- Front half of a tilting camera housing in a toy aircraft's nose.
- Datum: tilt axis, along x; y toward the tail, z up, lens looking straight down.
- Back half: meets at y 0, with pins 1.4 mm across and 2.4 long at x ±6, z 1.8.
- Camera module: 8 x 8 mm, z −4.8 to −0.8, with a 6 mm lens barrel down to z −8.3. A flat ribbon leaves upward.
- Body saddles for the pivots: bore 5.24 mm, x ±10.2 to ±11.5. A 5 x 1 O-ring beside each must be squeezed about 20% to hold the angle.
- The nose window is 19 mm wide at its narrowest. Its brow lies 7 mm above the axis and must stop the housing when the lens looks straight ahead.
- Turned by a fingertip; exposed to knocks. 100,000 a year.

The brow sets the depth. When the camera looks ahead, this half's front face has turned upward, so I place it 7 mm from the axis and it becomes the stop.

Splitting the housing through the tilt axis puts half of each pivot on this piece. The mould then forms the pivots, the lens hole and the ribbon slot on its parting line, without slides. ABS with a 1.2 mm wall stands fingers and knocks, and it glues well to the other half.

The pivots are 5 mm across and reach x ±12.1, through the saddles. A shoulder at x ±9.4 leaves 0.8 mm for each 1 mm O-ring, which gives the 20% squeeze. The cheeks stay within the 19 mm window.

Inside, two notched ribs clamp the module. Two bosses with 1.5 mm holes, 2.9 deep, take the pins with a little play. The lens hole is 6.2 mm, and the barrel ends 0.4 mm inside the face, safe from scratches.

The model, in build123d:

```python
"""Camera front."""

import math
from build123d import *

CAMERA_WALL = 1.2
DRAFT = 0.75  # bosses and core pins
SLIP = 0.1
CAMERA_HALF = 9.4
CAMERA_FACE_HALF = 8.6
CAMERA_FRONT, CAMERA_BACK, CAMERA_UP, CAMERA_DOWN = 7, 6.5, 6.3, 8.7  # from its axis
TRUNNION_D, SADDLE_X, CAMERA_PEGS = 5, (10.2, 11.5), [(-6, 1.8), (6, 1.8)]  # O-rings 5 x 1 on the trunnions, squeezed 20%
SENSOR, LENS_BARREL, SENSOR_Z = (8, 8, 4), (6, 3.5), -4.8


def slab(xs, ys, zs):
    return Solid.make_box(*(abs(b - a) for a, b in (xs, ys, zs)), Plane((min(xs), min(ys), min(zs))))


def rod(d, z0, z1, at=(0, 0)):
    return Solid.make_cylinder(d / 2, abs(z1 - z0), Plane((*at[:2], min(z0, z1))))


def peg(d, tip, root, at=(0, 0), draft=DRAFT):
    """A round boss or core pin, d across at the height tip, that thickens toward its root."""
    length = abs(tip - root)
    return Solid.make_cone(d / 2 + length * math.tan(math.radians(draft)), d / 2, length, Plane((*at[:2], root), z_dir=(0, 0, tip - root)))


def rib(xs, ys, tip, root, draft=0.6):
    """A rib that spans xs and ys at the height tip, and thickens toward its root."""
    (x0, x1), (y0, y1), grow = sorted(xs), sorted(ys), abs(tip - root) * math.tan(math.radians(draft))
    return Solid.make_loft([Wire.make_polygon([(x0 - g, y0 - g, z), (x1 + g, y0 - g, z), (x1 + g, y1 + g, z), (x0 - g, y1 + g, z)]) for g, z in ((grow, root), (0, tip))], ruled=True)


def camera_block(side, wall=0.0):
    """The front (-1) or back (1) half of the camera's housing, about its axis and looking down; with a wall, the room inside."""
    deep, half, lean = (CAMERA_BACK, CAMERA_HALF - 0.3, 0.1) if side > 0 else (CAMERA_FRONT, CAMERA_FACE_HALF, 0.1)
    with BuildPart() as part:
        with BuildSketch(Plane.YZ) as outline:
            y, up, down = side * (deep - wall), CAMERA_UP - wall, wall - CAMERA_DOWN
            Polygon(*[(0, down), (y, down + lean), (y, up - lean), (0, up)][::side], align=None)
            ends = outline.vertices().group_by(Axis.X)[-1 if side > 0 else 0].sort_by(Axis.Y)
            fillet(ends[-1], 2.8 - wall)
            fillet(ends[0], 1.9 - wall)
        extrude(amount=CAMERA_HALF + 1, both=True)
        with BuildSketch():
            Polygon(*[(wall + 0.15 - CAMERA_HALF, 0), (CAMERA_HALF - 0.15 - wall, 0), (half - wall, side * (deep + 0.5)), (wall - half, side * (deep + 0.5))][::side], align=None)
        extrude(amount=10, both=True, mode=Mode.INTERSECT)
        cheeks = part.faces().sort_by(Axis.X)
        fillet([e for face in (cheeks[0], cheeks[-1]) for e in face.edges() if abs(e.center().Y) > 0.01], 1.5 - wall)
    return part.part


def camera_openings():
    return rod(LENS_BARREL[0] + 0.2, -CAMERA_DOWN - 1, -CAMERA_DOWN + 1.6), slab((-2.8, 2.8), (-0.6, 0.6), (CAMERA_UP - 1.6, CAMERA_UP + 1))


side = -1

across = Plane((0, 0, 0), x_dir=(-side, 0, 0), z_dir=(0, side, 0))
wall, (wide, _, high) = (CAMERA_BACK if side > 0 else CAMERA_FRONT) - CAMERA_WALL / 2, SENSOR
with BuildPart() as part:
    add(camera_block(side))
    add(camera_block(side, CAMERA_WALL), mode=Mode.SUBTRACT)
    # Half of each trunnion with the O-ring's seat, the clamp of the sensor, and the pegs that locate the halves
    r, inner, end = TRUNNION_D / 2, CAMERA_HALF - 0.8, SADDLE_X[1] + 0.6
    with BuildSketch(Plane.XZ):
        Polygon((inner, 0), (end, 0), (end - 0.1, r), (CAMERA_HALF, r), (CAMERA_HALF - 0.03, r + 1.1), (inner, r + 1.1), align=None)
        mirror(about=Plane.YZ)
    revolve(axis=Axis((0, 0, 0), (-side, 0, 0)), revolution_arc=180)
    add([across * rib((x - 0.65, x + 0.65), (SENSOR_Z - 1.3, SENSOR_Z + high + 1.3), wide / 2 - 1.4, wall) for x in (-3.2, 3.2)])
    add(slab((-wide / 2, wide / 2), (-wide / 2, wide / 2), (SENSOR_Z, SENSOR_Z + high)), mode=Mode.SUBTRACT)
    add([across * peg(3.2 if side > 0 else 4, 0, wall, at) for at in CAMERA_PEGS])
    if side > 0:
        add([across * rod(1.5 - SLIP, -2.4, 0, at) for at in CAMERA_PEGS])
    else:
        add([across * rod(1.5, 0, 2.9, at) for at in CAMERA_PEGS], mode=Mode.SUBTRACT)
    add(camera_openings(), mode=Mode.SUBTRACT)

result = part.part
```
